Across the top of a field robot's frame, this member supports a 2.5 mm sheet deck and ties together two side rails, whose inner faces are 1,280 mm apart and whose tops lie level with the underside of the deck. Measured from the middle of its span, it takes 1,000 N from the deck at 0 and a downward pull of 630 N from each of two 40 mm square hitch posts that hang from it, 165 mm to either side, and 120 N from a battery tray, spread over the middle 460 mm. The rails are 60 mm deep, the machine lives outdoors in rain and mud, and we need 24 a year.

This is a beam on two supports. The deck gives 1,000 N x 1,280 / 4 = 320 N m, the posts 630 N x 475 mm = 299 N m and the battery tray 60 N x 525 mm = 32 N m, so about 650 N m in the middle. I take 40 x 40 x 2 mm square tube in S235, with a section modulus of about 3,540 mm³: 184 MPa. A 30 mm tube with the same wall would see over 300 MPa and yield. The 40 mm width also gives the hitch posts a full seat.

The tube is sawn square to 1,280 mm and welded between the rails. That closes both ends, so a 5 mm hole lets the hot air out. It goes in the underside, where rain can't stand in it, and 100 mm from one end, where the bending moment is only about 119 N m.

The model, in build123d:

```python
"""Deck bearer. It lies along z, with one end at z = 0 and the middle of its span at z = 640; -y is down."""

from build123d import *

TRACK = 1200
INSET = 100
FRAME_W = TRACK + 2 * INSET
RAIL = 60
BEARER = 40
BEARER_WALL = 2
VENT = 5
VENT_AT = 100
ALONG_Y = Plane.ZX
CUT = Mode.SUBTRACT


def rod(d, z0, z1, at=((0, 0),), on=Plane.XY, mode=Mode.ADD):
    with Locations(*[on.location * Pos(x, y, (z0 + z1) / 2) for x, y in at]):
        Cylinder(d / 2, abs(z1 - z0), mode=mode)


def bore(d, z0, z1, at=((0, 0),), on=Plane.XY):
    rod(d, z0, z1, at, on, CUT)


def pad(w, h, r, z0, z1, at=((0, 0),), on=Plane.XY, mode=Mode.ADD):
    """A rectangle with round corners, extruded."""
    with BuildSketch(on.offset(z0)) as outline:
        with Locations(*at):
            RectangleRounded(w, h, r)
    extrude(outline.sketch, amount=z1 - z0, dir=on.z_dir, mode=mode)


def tube_radius(wall):
    return 1.5 * wall


def tube(w, wall, length, h=None):
    """Rectangular hollow section along z."""
    pad(w, h or w, tube_radius(wall), 0, length)
    pad(w - 2 * wall, (h or w) - 2 * wall, tube_radius(wall) - wall, 0, length, mode=CUT)


def vent(at=VENT_AT):
    """Lets the hot air out of the tube, which welding closes; on its -y side, the underside."""
    bore(VENT, -RAIL, 0, [(at, 0)], ALONG_Y)


with BuildPart() as p:
    tube(BEARER, BEARER_WALL, FRAME_W - 2 * RAIL)
    vent()

result = p.part
```
